- Ties the two side plates of a toy's leg together and carries a battery holder.
- Datum: the middle of the plate; x along the leg, y across it.
- The side plates' inner faces are at y = ±13.5, and they are 2 mm thick. Each has two slots, 4.5 mm long and 2.3 mm high, centred at x = ±16.
- The holder's two feet stand on the plate at x = ±8, y = 0. A 2.2 mm tapping screw comes up into each from below.
- Loads: the holder with two cells, about 52 g, also when the toy is dropped. Collars outside keep the side plates from spreading.
- A child of six pushes it together without glue.
- 50,000 a year.

The slots are 2.3 mm high, so a flat piece of 2 mm plywood goes in with some play, and a laser cuts its outline and holes in one pass.

Four tabs, 4.6 mm wide, enter slots of 4.5 mm. The 0.1 mm of press keeps the frame together while the child reaches for the next piece. It needn't do more, as the collars hold the side plates later. The tabs end flush with the plates' outer faces, 31 mm from tip to tip, so nothing sticks out.

Between the tabs, a straight shoulder 27.4 mm long bears on each side plate. It sets the 27 mm spacing and keeps the two plates parallel. The body ends level with the tabs, at 36.6 mm.

The screw holes are 2.5 mm, so the 2.2 mm screws pass freely and pull the holder's feet down onto the wood.

The part in FreeCAD (millimetres):

```python
"""Cross plate. Ties the rear plates together under the battery holder."""

import FreeCAD as App
import Part
from FreeCAD import Vector

PLY = 2
REAR_IN = 13.5
REAR_OUT = REAR_IN + PLY
TAB_W = 4.6
TAB_PITCH = 32
TRAY_SCREW_PITCH, TRAY_SCREW_HOLE = 16, 2.5

width = TAB_PITCH + TAB_W
plate = Part.makeBox(width, 2 * REAR_IN, PLY, Vector(-width / 2, -REAR_IN, 0))

tabs = [
    Part.makeBox(TAB_W, 2 * REAR_OUT, PLY, Vector(x - TAB_W / 2, -REAR_OUT, 0))
    for x in (-TAB_PITCH / 2, TAB_PITCH / 2)
]
plate = plate.multiFuse(tabs).removeSplitter()

for x in (-TRAY_SCREW_PITCH / 2, TRAY_SCREW_PITCH / 2):
    plate = plate.cut(Part.makeCylinder(TRAY_SCREW_HOLE / 2, PLY, Vector(x, 0, 0)))

result = plate
Part.show(result)
```
